- Shaft of a 6000 rpm servo motor. z = 0 is the mounting face, positive toward the encoder.
- Pulley: clamps on a plain 14 h6 end that reaches z = −30.
- Front plate: 15.6 mm bore, z = −2.5 to 0.4; the shaft runs free in it.
- Front bearing: 15 mm bore, z = 2 to 13; takes thrust both ways.
- Rotor core: steel, 29.4 mm outside, 16 H7 bore, z = 16 to 78.5, pushed on from the rear; it must not slip.
- Rear bearing: 10 mm bore, z = 87.5 to 95.5, pushed on from the rear, spring-loaded forward.
- Encoder hub: 8.01 mm bore, drawn against the end at z = 104.5 by a central M3 screw.
- Loads: 245 N across at z = −25, or 98 N along; 2.87 N m peak.
- 20,000 a year.

Everything slides on from one end or the other, so the diameters climb from both ends to a 20 mm collar at z = 13 to 16. The front bearing stops on one side of it and the rotor core on the other. A circlip groove ahead of the bearing completes its hold for thrust both ways.

I turn it from C45 and grind the seats: k5 under both bearings, h6 for the pulley. Reliefs at the three loaded shoulders let the wheel run out and the rings seat square. The deepest stress is in the 14.6 mm relief at the front bearing's shoulder, about 25 MPa in bending, so plain C45 is enough.

The core grips two lands of 8 mm, ground to s6, 16.028 to 16.039 mm, with a 15.7 mm waist between them. It is held at both ends, and the press never works against more than 16 mm of tight fit. At the loose limit of r6 in H7 the fit would be only 0.005 mm tight, and the roughness that the press flattens takes about as much, so such a core might slip under the 2.87 N m peak. With s6 it is at least 0.010 mm tight, of which about 0.005 mm stays and holds about 10 N m. The rear end is tapped M3 for the hub's screw. The grinder's centre can't run in a straight threaded hole, so its mouth has a 60° countersink 4 mm wide, which still leaves the hub a flat seat from 4 to 7.4 mm across.

The model, in CadQuery:

```python
"""Shaft."""

from math import radians, tan
import cadquery as cq

SHAFT_D, SHAFT_OUT, SHOULDER_OUT = 14, 30, 4
SHAFT_FIT = SHAFT_D - 0.005
M3 = 3
M3_CORE = 2.5
POINT = 118
EDGE_BREAK = 0.3
FRONT_BEARING = (15, 35, 11, 21.4)  # 6202, located; 245 N on the shaft put 340 N on it: 31,000 h at 6000 rpm
REAR_BEARING = (10, 26, 8, 15.1)  # 6000, floating
FRONT_BEARING_Z, REAR_BEARING_Z = 2, 87.5
K5 = 0.006
CLIP_GROOVE_D = 14.3
CLIP_GROOVE_W = 1.1
SHEET_T, SHEETS = 0.35, 150  # the stator's sheets; the rotor core is as long as their stack and two balance rings
CORE_Z, CORE_L = 21, SHEETS * SHEET_T
ROTOR_SEAT_D = 16
ROTOR_LAND = 8
ROTOR_WAIST_D = 15.7
PRESS = 0.034  # middle of s6; on its two lands the core goes on with 10 kN, up to the collar, and holds 60 N m, or 10 N m at the loose limit in H7
BALANCE_T = 5
ROTOR_Z, ROTOR_L = CORE_Z - BALANCE_T, CORE_L + 2 * BALANCE_T
COLLAR_D, REAR_SHOULDER_D, STUB_D, SHAFT_END = 20, 13, 8, 104.5
CENTRE_D, CENTRE_DEPTH, CENTRE_CONE_D, REAR_CONE_D = 2.5, 3, 3.4, 4  # the grinder's centres run in a 60 degree cone at each end
SHAFT_TAP, SHAFT_DRILL, RELIEF = 7.5, 9, 0.4


def turned(*points):
    """A solid of revolution about z, from its (radius, z) profile."""
    return cq.Workplane("XZ").polyline(points).close().revolve(360, (0, 0, 0), (0, 1, 0))


def tapped_hole(d, core, tap, drill):
    """A blind tapped hole that runs from z = 0 toward -z."""
    return turned((0, 0), (d / 2, 0), (d / 2, -tap), (core / 2, -tap), (core / 2, -drill), (0, -drill - core / 2 / tan(radians(POINT / 2))))


def shaft_steps():
    """Diameter, from and to of each step of the shaft."""
    bearing_end, seat = FRONT_BEARING_Z + FRONT_BEARING[2], ROTOR_Z
    return [(SHAFT_FIT, -SHAFT_OUT, -SHOULDER_OUT), (FRONT_BEARING[0] + K5, -SHOULDER_OUT, bearing_end), (COLLAR_D, bearing_end, seat),
            (ROTOR_SEAT_D + PRESS, seat, seat + ROTOR_L), (REAR_SHOULDER_D, seat + ROTOR_L, REAR_BEARING_Z),
            (REAR_BEARING[0] + K5, REAR_BEARING_Z, REAR_BEARING_Z + REAR_BEARING[2] + 0.5), (STUB_D - 0.01, REAR_BEARING_Z + REAR_BEARING[2] + 0.5, SHAFT_END)]


def shaft_profile():
    """The steps as (radius, z), each with a lead-in at the end that its mate passes."""
    points, c = [], EDGE_BREAK
    for d, z0, z1 in shaft_steps():
        points += [(d / 2 - c, z0), (d / 2, z0 + c)] if z0 < ROTOR_Z else [(d / 2, z0)]
        points += [(d / 2, z1 - c), (d / 2 - c, z1)] if z1 >= ROTOR_Z else [(d / 2, z1)]
    return points


SHAFT_GROOVES = [(CLIP_GROOVE_D, FRONT_BEARING_Z - CLIP_GROOVE_W), (FRONT_BEARING[0] - RELIEF, FRONT_BEARING_Z + FRONT_BEARING[2] - CLIP_GROOVE_W),
                 (ROTOR_SEAT_D - RELIEF, ROTOR_Z), (REAR_BEARING[0] - RELIEF, REAR_BEARING_Z)]


def shaft_waist():
    """The relief between the core's two lands as (radius, z), from the rear; its ramps lead the core on."""
    land, waist, front, rear_end = (ROTOR_SEAT_D + PRESS) / 2, ROTOR_WAIST_D / 2, ROTOR_Z + CLIP_GROOVE_W + ROTOR_LAND, ROTOR_Z + ROTOR_L - ROTOR_LAND
    return [(land, rear_end), (waist, rear_end - 1), (waist, front + 1), (land, front)]


def washer(bore, outside, thickness):
    return cq.Workplane("XY").circle(outside / 2).circle(bore / 2).extrude(thickness)


cone = (CENTRE_CONE_D - CENTRE_D) / 2 / tan(radians(30))
shaft = turned((0, -SHAFT_OUT), *shaft_profile(), (0, SHAFT_END)).cut(turned(*shaft_waist()))
for d, z in SHAFT_GROOVES:
    shaft = shaft.cut(washer(d, COLLAR_D + 2, CLIP_GROOVE_W).translate((0, 0, z)))

front_centre = turned((0, 0), (CENTRE_CONE_D / 2, 0), (CENTRE_D / 2, cone), (CENTRE_D / 2, CENTRE_DEPTH), (0, CENTRE_DEPTH + CENTRE_D / 2 / tan(radians(POINT / 2))))
rear_centre = turned((0, 0), (REAR_CONE_D / 2, 0), (0, -REAR_CONE_D / 2 / tan(radians(30))))

result = (
    shaft
    .cut(front_centre.translate((0, 0, -SHAFT_OUT)))
    .cut(tapped_hole(M3, M3_CORE, SHAFT_TAP, SHAFT_DRILL).translate((0, 0, SHAFT_END)))
    .cut(rear_centre.translate((0, 0, SHAFT_END)))
)
```
